An acoustic beacon stands on top of the submersible's forehead, in a small cage that keeps ropes and boathooks off it. You're designing the cage's two uprights, left and right.

The cage's floor and roof are flat plates, 210 mm wide and 120 mm fore and aft, and the gap between them is 176 mm. The beacon stands in the middle of the floor, 126 mm across at its widest and 155 mm tall. It goes in from the front or back, and it has to be heard sideways as well. A snagged handling line may pull the roof with 1 kN in any level direction. Seawater, sun and knocks. Two a year.

With the roof pulled sideways, the uprights bend, and sound still has to get past them. I use a flat frame: 100 × 176 mm, cut from 12 mm titanium grade 2 plate and painted, with a window of 56 × 116 mm.

The window leaves two legs 22 mm wide in each piece. Pulled across its thin direction, each of the four legs takes 250 N, which bends it with 14.5 N m at the window's end. On 22 × 12 mm that is about 27 MPa, a tenth of yield. The window's 25 mm corners leave no sharp notch.

At 100 mm it stops 10 mm short of the floor's front and back edges, which leaves a ledge for welding. The beacon's way in stays open. Both sides are the same piece.

CAD program (build123d, mm):

```python
"""Beacon side."""

from build123d import *

UP = (0, 0, 1)
DOWN = (0, 0, -1)
ON = (Align.CENTER, Align.CENTER, Align.MIN)
BEACON = (210, 120, 200)


def level(spots, z):
    return [(x, y, z) for x, y in spots]


def facing(at, way):
    """A place whose z points that way."""
    return Location(Plane(origin=at, z_dir=way))


def drill(spots, d, depth, way=DOWN):
    if spots:
        with Locations(*[facing(spot, way) for spot in spots]):
            Cylinder(d / 2, depth, align=ON, mode=Mode.SUBTRACT)


def outline(points, radius=0):
    """A polygon; a point's third number, or else radius, rounds its corner."""
    with BuildSketch() as sketch:
        with BuildLine():
            Polyline(*[p[:2] for p in points], close=True)
        make_face()
        for p in points:
            if r := p[2] if len(p) > 2 else radius:
                fillet(sketch.vertices().sort_by_distance((*p[:2], 0))[0], r)
    return sketch.sketch


def rounded(w, h, r=0, at=(0, 0)):
    return outline([(at[0] + x * w / 2, at[1] + y * h / 2) for x, y in ((-1, -1), (1, -1), (1, 1), (-1, 1))], r)


def plate(shape, t, *holes, windows=()):
    """A flat piece on z = 0; holes are (diameter, places)."""
    with BuildPart() as piece:
        extrude(shape, t, dir=UP)
        for window in windows:
            extrude(window, t, dir=UP, mode=Mode.SUBTRACT)
        for d, spots in holes:
            drill(level(spots, t), d, t)
    return piece.part


high = BEACON[2] - 24

result = plate(rounded(BEACON[1] - 20, high), 12, windows=[rounded(56, high - 60, 25)])
```
